A welding torch sits on a rod beside a robot's tool flange. The link holds that rod on the flange's mount. Coordinates (x, z): x out from the flange face, z up from its axis, in mm.

- Mount: a disc of 33 mm radius, x 0 to 20, with an upright lug to z 67. The link lies against the lug's side face, 10 mm from the mid-plane.
- Lug holes: two for M6 at (10, 43) and (10, 58); two for 4 mm dowels at (5, 50.5) and (16, 50.5), a slip fit there.
- Rod: 12 mm, in the mid-plane, gripped over 20 mm round (82, 128), sloping 20° down away from the flange. A flat on its upper side, 8 mm long, takes an M5 screw. The rod's rear end is flush with the rear of the gripped length.
- Load: up to 60 N at the torch, (144, 172).
- A replaced link must return the torch to its place. 300 a year.

Everything lies in one plane, so the link is a flat outline milled from 20 mm 6061-T6 plate. Its mid-plane is the rod's.

The foot, 21 × 32 mm, covers the lug's four holes and starts 2 mm above the mount's disc. It is tapped M6 right through. Two 4 mm dowels are pressed 8 mm deep into it and fix position and angle; the screws only clamp.

From the foot a curved neck about 20 mm wide rises to the head. With 60 N at the torch, 172 mm from the neck's foot end, it sees about 10 N m in the worst direction, or at most 8 MPa, so it is sized for stiffness and handling.

The head is 26 mm high and 20 mm long, square to the rod. Its bore is reamed 12 mm, and an M5 thread from above meets the rod's flat. Bore, dowel holes, threads and the head's rear face are made in one jig, so that links interchange. The flat would let the rod slide 1.5 mm either way under the screw, so the rod's rear end is set flush with the head's rear face before the screw is tightened. The finish is black anodising.

The part in CadQuery (millimetres):

```python
"""Torch link.

The origin is the middle of the rod's bore, (82, 128) from the flange; x runs along the rod, away from the flange, and z upward, square to it.
The mount's lug lies against the face at y = -10.
"""

import math
import cadquery as cq

LINK_T = 20
LINK_SCREWS = [(144, 43), (144, 58)]
LINK_DOWELS = [(139, 50.5), (150, 50.5)]  # the dowels fix the link on the mount's lug
ROD_AT = (216, 128)  # here, and for the screws, dowels and in_rod, x counts from 134 mm behind the flange face
TORCH_TILT = 20
ROD_D = 12
DOWEL_D, DOWEL_DEPTH = 4, 8


def in_rod(x, z):
    dx, dz = x - ROD_AT[0], z - ROD_AT[1]
    tilt = math.radians(TORCH_TILT)
    return dx * math.cos(tilt) - dz * math.sin(tilt), dx * math.sin(tilt) + dz * math.cos(tilt)


LINK_HEAD = 13

foot = [in_rod(135, 67), in_rod(135, 35), in_rod(156, 35)]
inner = in_rod(156, 67)

link = (
    cq.Workplane("XZ")
    .moveTo(10, -LINK_HEAD)
    .lineTo(10, LINK_HEAD)
    .lineTo(-10, LINK_HEAD)
    .lineTo(-10, -LINK_HEAD)
    .threePointArc(in_rod(182, 91), inner)
    .lineTo(*foot[0])
    .lineTo(*foot[1])
    .lineTo(*foot[2])
    .threePointArc(in_rod(196, 76), (10, -LINK_HEAD))
    .close()
    .extrude(LINK_T / 2, both=True)
)

# rounded corners of the head and foot, then the inner corner above the foot
link = (
    link.edges("|Y")
    .filter(lambda e: e.Center().z > 0 or any(math.dist((e.Center().x, e.Center().z), p) < 0.1 for p in foot))
    .fillet(3)
)
link = (
    link.edges("|Y")
    .filter(lambda e: math.dist((e.Center().x, e.Center().z), inner) < 0.1)
    .fillet(8)
)

# foot threads and dowel holes, from the lug's face
lug_face = cq.Workplane("XZ", origin=(0, -LINK_T / 2, 0))
link = link.copyWorkplane(lug_face).pushPoints([in_rod(*p) for p in LINK_SCREWS]).hole(6, LINK_T)
link = link.copyWorkplane(lug_face).pushPoints([in_rod(*p) for p in LINK_DOWELS]).hole(DOWEL_D, DOWEL_DEPTH)

# rod bore
link = link.copyWorkplane(cq.Workplane("YZ", origin=(10, 0, 0))).pushPoints([(0, 0)]).hole(ROD_D, 20)

# clamp thread
link = link.copyWorkplane(cq.Workplane("XY", origin=(0, 0, LINK_HEAD))).pushPoints([(0, 0)]).hole(5, LINK_HEAD - 4)

result = link
```
